This slide travels 6.5 mm rearward to press the three contact bridges of a 690 V switch shut; 20,000 a year. Datum: shaft axis, z forward from the joint between the body's two halves. All sizes are for the open position.

- Bridges at x = 0 and ±30: 11 mm wide, 4 mm thick, rear faces at z = 5, each with a central pit 4.8 mm across and 2 mm deep. A spring 7.6 mm across, 15 mm long as fitted, presses each one rearward, with 73 N when closed.
- Guide: a slot in the body 8.4 mm wide and 85 mm long. From z = 14 rearward it is open only for 15.6 mm at each bridge and beyond x = ±39.4.
- Cam: two ribs, 4 mm thick, out to radius 20, rear faces at z = 28. Their inner wall has radius 17, and a plate closes it in front from z = 35.2. They push the slide shut and must also pull it open. The ramp climbs 5.2 mm in 17°.
- Two return springs press at (±15, 0), z = 21.
- Other parts start at z = 39.3.
- Add-on contacts pick up the motion at both ends, through windows in the body's sides from z = 0 to 20.5.

If a pole welds, one rib pulls with about 690 N.

The slide lies between live poles, so it is PBT-GF30 V0. It is moulded flat, 8 mm thick, with its windows open along the pull.

Each bridge floats in an 11.3 mm window that narrows beside the spring, which stiffens the legs. Pegs centre the springs. Two noses take the cam's push on flats, so the end position does not depend on the ramp.

Two claws hook over the ribs with 0.95 mm of lash, which the return springs take up. They decide the strength: 5 mm legs, a 2.5 mm throat radius, and 3.2 mm spines that lean each claw on the slot's end and stiffen the bar over the middle window. I estimate 170 to 195 MPa in the throat at 690 N, close to the material's limit, so the welded-pole test must confirm it.

Small cores thin the thick junctions. The forked ends are there for the add-on contacts.

The model, in CadQuery:

```python
"""Carrier. A crossbar with three windowed plungers and two side forks; the rotor's ribs run between its noses and claws."""

import cadquery as cq
from math import atan2, radians, tan

DRAFT = 0.6
RIB = 1.5
SLOPE = tan(radians(DRAFT))
HOUSING_DEPTH = 52
PITCH = 30
WINDOW_DEPTH = 20.5
BAR_T = 3
BAR_Z = -6
BAR_TOP = BAR_Z + BAR_T
TIP_T = 1.5
GAP = 5
BRIDGE_W = 11
BRIDGE_T = 4
BRIDGE_Z = BAR_TOP + 2 * TIP_T + GAP
PEG_D, PEG_H = 4.8, 2
CARRIER_T, CROSSBAR_Z, CROSSBAR_H, PLUNGER_W, RAIL = 8, 21, 6.5, 15, 3.5
CARRIER_TOP = CROSSBAR_Z + CROSSBAR_H
FORK_IN, FORK_OUT, FORK_SPINE = 39.8, 42.2, 1.5
FORK_GAPS = ((4, 9.5), (11.5, WINDOW_DEPTH))
CROSSBAR_CORES = (8.5, 20, FORK_IN - 0.8)
NOSE_W, NOSE_H, NOSE_ROOT, CLAW_T, CLAW_LASH = 4.5, 0.5, 4.5, 5, 0.95
THROAT_R, THROAT_LEAN, SPINE_T, SPINE_H, BRIDGE_ROOM = 2.5, 47, 3.2, 6, 8.5
CAM_IN, CAM_WALL, CAM_OUT, CAM_RIB = 14, 17, 20, 4
ROTOR_Z = CARRIER_TOP + NOSE_H
FOLLOWER_H = 12.4
FOLLOWER_Z = HOUSING_DEPTH - 0.15 - FOLLOWER_H / 2
LEDGE = FOLLOWER_Z - FOLLOWER_H / 2 - 0.1
CONTACT_SPRING = (1.2, 7.6, 6.5, 19.5, CARRIER_TOP - RAIL - BRIDGE_Z - BRIDGE_T)  # wire, outside diameter, active coils, free length, fitted length


def pad(outline, amount, xs=(0,)):
    """Extrudes a sketch both ways with draft, at each x."""
    return (
        cq.Workplane("XZ")
        .pushPoints([(x, 0) for x in xs])
        .placeSketch(outline)
        .extrude(amount, both=True, taper=DRAFT)
    )


def span(x0, x1, y0, y1, radius=0, offset=0):
    """A rectangle between its edges."""
    sketch = cq.Sketch().rect(x1 - x0, y1 - y0)
    if radius:
        sketch = sketch.vertices().fillet(radius).reset()
    return sketch.moved(cq.Location(cq.Vector((x0 + x1) / 2, (y0 + y1) / 2, offset)))


def along_y(y0, y1, width, radius=0):
    return span(-width / 2, width / 2, y0, y1, radius)


def bridge_window(grow=0):
    """Guides the bridge, and narrows beside the spring to stiffen the plunger's legs."""
    wide, narrow, top = BRIDGE_W / 2 + 0.15, CONTACT_SPRING[1] / 2 + 0.5, BRIDGE_Z + BRIDGE_ROOM
    rise = grow * tan(atan2(wide - narrow, 2) / 2)
    side = [
        (wide + grow, BRIDGE_Z - grow),
        (wide + grow, top + rise),
        (narrow + grow, top + 2 + rise),
        (narrow + grow, CARRIER_TOP - RAIL + grow),
    ]
    return side + [(-x, z) for x, z in reversed(side)]


claw_in, claw_out, claw_z, claw_top = CAM_WALL + 0.6, CAM_OUT + THROAT_R, ROTOR_Z + CAM_RIB + CLAW_LASH, LEDGE - 0.3
throat_in, bevel, flare = CAM_IN - THROAT_R - 0.5, CARRIER_T * tan(radians(THROAT_LEAN)), 2 * CARRIER_T * SLOPE
plungers = (-PITCH, 0, PITCH)
fork_x = (FORK_IN + FORK_OUT) / 2
claw_x = (claw_in + claw_out + CLAW_T) / 2

# Crossbar, nose band, claws, plungers and forks
carrier = (
    pad(along_y(CROSSBAR_Z, CARRIER_TOP, 2 * FORK_OUT), CARRIER_T / 2)
    .union(pad(along_y(CARRIER_TOP - 1, ROTOR_Z, 2 * claw_out), CARRIER_T / 2))
    .union(pad(along_y(CARRIER_TOP - 1, claw_top, claw_out + CLAW_T - claw_in), CARRIER_T / 2, (-claw_x, claw_x)))
    .union(pad(along_y(BRIDGE_Z - RAIL, CARRIER_TOP - 1, PLUNGER_W, 1.5), CARRIER_T / 2, plungers))
    .union(pad(along_y(-1.5, CARRIER_TOP, FORK_OUT - FORK_IN), CARRIER_T / 2, (-fork_x, fork_x)))
)

# The windows widen from the middle plane toward both faces
window = (
    cq.Workplane("XZ", origin=(0, CARRIER_T, 0))
    .polyline(bridge_window(CARRIER_T * SLOPE)).close()
    .workplane(offset=CARRIER_T)
    .polyline(bridge_window()).close()
    .workplane(offset=CARRIER_T)
    .polyline(bridge_window(CARRIER_T * SLOPE)).close()
    .loft(ruled=True)
)
for x in plungers:
    carrier = carrier.cut(window.translate((x, 0, 0)))

# A spine spans the middle window, and braces each claw against the housing's side wall
brace_x = (claw_out + FORK_OUT + 1) / 2
carrier = carrier.union(
    pad(along_y(CARRIER_TOP - 1, CARRIER_TOP + SPINE_H, 2 * (throat_in - 0.5)), SPINE_T / 2)
).union(
    pad(along_y(CARRIER_TOP - 1, claw_top, FORK_OUT - claw_out - 1), SPINE_T / 2, (-brace_x, brace_x))
)

# The round throat under each claw is bevelled along the cam's steep ramp
sections = [
    span(
        throat_in - abs(side) * flare,
        claw_out + abs(side) * flare,
        CARRIER_TOP - drop,
        claw_z + rise,
        THROAT_R,
        side * CARRIER_T,
    )
    for side, drop, rise in ((-1, bevel, flare), (0, 0, 0), (1, flare, bevel))
]
throat = cq.Workplane("XZ").placeSketch(*sections).loft(ruled=True)
for turn in (0, 180):
    carrier = carrier.cut(throat.rotate((0, 0, 0), (0, 0, 1), turn))


# Each nose has a flat for the cam's lands and a bevel for its loaded ramp
def nose_profile(radius):
    corners = ((-10, NOSE_ROOT), (9, NOSE_ROOT), (3, 0.2), (0, 0), (-6, 0))
    return [(radius * tan(radians(angle)), ROTOR_Z - drop) for angle, drop in corners]


nose = (
    cq.Workplane("YZ", origin=(CAM_IN + 0.3, 0, 0))
    .polyline(nose_profile(CAM_IN + 0.3)).close()
    .workplane(offset=NOSE_W)
    .polyline(nose_profile(CAM_IN + 0.3 + NOSE_W)).close()
    .loft()
)
for turn in (0, 180):
    carrier = carrier.union(nose.rotate((0, 0, 0), (0, 0, 1), turn))

# Bosses for the bridges, pegs for the springs
for x in plungers:
    carrier = carrier.union(
        cq.Solid.makeCone(PEG_D / 2 - 0.1, PEG_D / 2 - 0.3, PEG_H + 0.4, cq.Vector(x, 0, BRIDGE_Z - 0.5))
    ).union(
        cq.Solid.makeCone(PEG_D / 2 - 0.5, PEG_D / 2, PEG_H, cq.Vector(x, 0, CARRIER_TOP - RAIL + 0.5 - PEG_H))
    )
for x in (-PITCH / 2, PITCH / 2):
    carrier = carrier.union(cq.Solid.makeCone(1.2, 2.2, 3, cq.Vector(x, 0, CROSSBAR_Z + 0.5 - 3)))

# Cores in the thick junctions
core_depth = CARRIER_T / 2 - 1.6
bar_cores = (
    cq.Workplane("XZ", origin=(0, CARRIER_T / 2, 0))
    .pushPoints([(side * x, 0) for x in CROSSBAR_CORES for side in (1, -1)])
    .placeSketch(along_y(CROSSBAR_Z + 2.2, CARRIER_TOP - 2.2, 3, 0.5))
    .extrude(core_depth, taper=DRAFT)
)
claw_cores = (
    cq.Workplane("XZ", origin=(0, CARRIER_T / 2, 0))
    .pushPoints([(side * (claw_out + CLAW_T / 2), claw_top - CLAW_T / 2) for side in (1, -1)])
    .circle(CLAW_T / 2 - RIB)
    .extrude(core_depth, taper=DRAFT)
)
for cores in (bar_cores, claw_cores):
    carrier = carrier.cut(cores).cut(cores.mirror("XZ"))

# The gaps between the prongs that drive add-on poles through the side windows
for z0, z1 in FORK_GAPS:
    gaps = (
        cq.Workplane("XZ", origin=(0, -CARRIER_T / 2, 0))
        .pushPoints([(-fork_x, (z0 + z1) / 2), (fork_x, (z0 + z1) / 2)])
        .rect(FORK_OUT - FORK_IN + 1, z1 - z0)
        .extrude(-CARRIER_T / 2 - FORK_SPINE, taper=DRAFT)
    )
    carrier = carrier.cut(gaps)

result = carrier
```
